Needed: one housing a year for the two plain bushes that guide the vertical steering shaft of a boat's thruster. It stands on a bracket plate in the spray.

Datum: the shaft's axis and the plate's top.
- The plate is 3 mm thick, with a 15.3 mm hole and four holes for M3 x 8 screws from below, on a 24 mm circle at 45°.
- Each bush presses 12 mm deep into a 10 mm seat and has a flange 14 mm in diameter and 2 mm thick. The lower flange must bear on the housing, not on the plate.
- A collar 8 mm high runs on the upper flange, below a servo horn whose hub reaches down to 81 mm above the plate.
- Aft of the axis a 4 mm pin swings at 22 mm radius and stands 2 mm above the plate.
- A knock puts 80 N sideways on the shaft, 147 mm below the plate's top.

Both bushes must share one axis or the shaft binds, so I turn the housing from 6061 bar and bore it right through at 10 mm in one chucking, together with the pilot and the flange face.

Length pays here, since it spreads the bushes. At 72 mm their centres are 60 mm apart. The top ends 68 mm above the plate, and with flange and collar on it there are still about 3 mm to the horn. The knock then loads the upper bush with 80 x 149 / 60 = 200 N, which bends the 15 mm tube with about 42 MPa above its flange.

The pilot is 4 mm long, so it passes the plate and gives the lower bush its own seat. The flange is 32 mm across and stays inside the pin's sweep. Its 6 mm thickness gives the M3 x 8 screws 5 mm of thread.

The model, in build123d:

```python
"""Bearing tube. z = 0 is the pilot's lower end, 4 mm below the plate's top."""

import math
from build123d import *

ON_BASE = (Align.CENTER, Align.CENTER, Align.MIN)
TUBE_D, TUBE_BORE, TUBE_L, TUBE_PILOT, TUBE_FLANGE_D, TUBE_FLANGE_T, TUBE_PCD = 15, 10, 72, 4, 32, 6, 24
ARM_ANGLES = (45, 135, 225, 315)


def polar(radius, angle):
    return radius * math.cos(math.radians(angle)), radius * math.sin(math.radians(angle))


TUBE_SCREWS = [polar(TUBE_PCD / 2, angle) for angle in ARM_ANGLES]

with BuildPart() as tube:
    Cylinder(TUBE_D / 2, TUBE_L, align=ON_BASE)
    chamfer(tube.edges().filter_by(GeomType.CIRCLE), 0.4)
    with Locations((0, 0, TUBE_PILOT)):
        Cylinder(TUBE_FLANGE_D / 2, TUBE_FLANGE_T, align=ON_BASE)
    Hole(TUBE_BORE / 2)
    with Locations(*TUBE_SCREWS):
        Hole(1.5)

result = tube.part
```
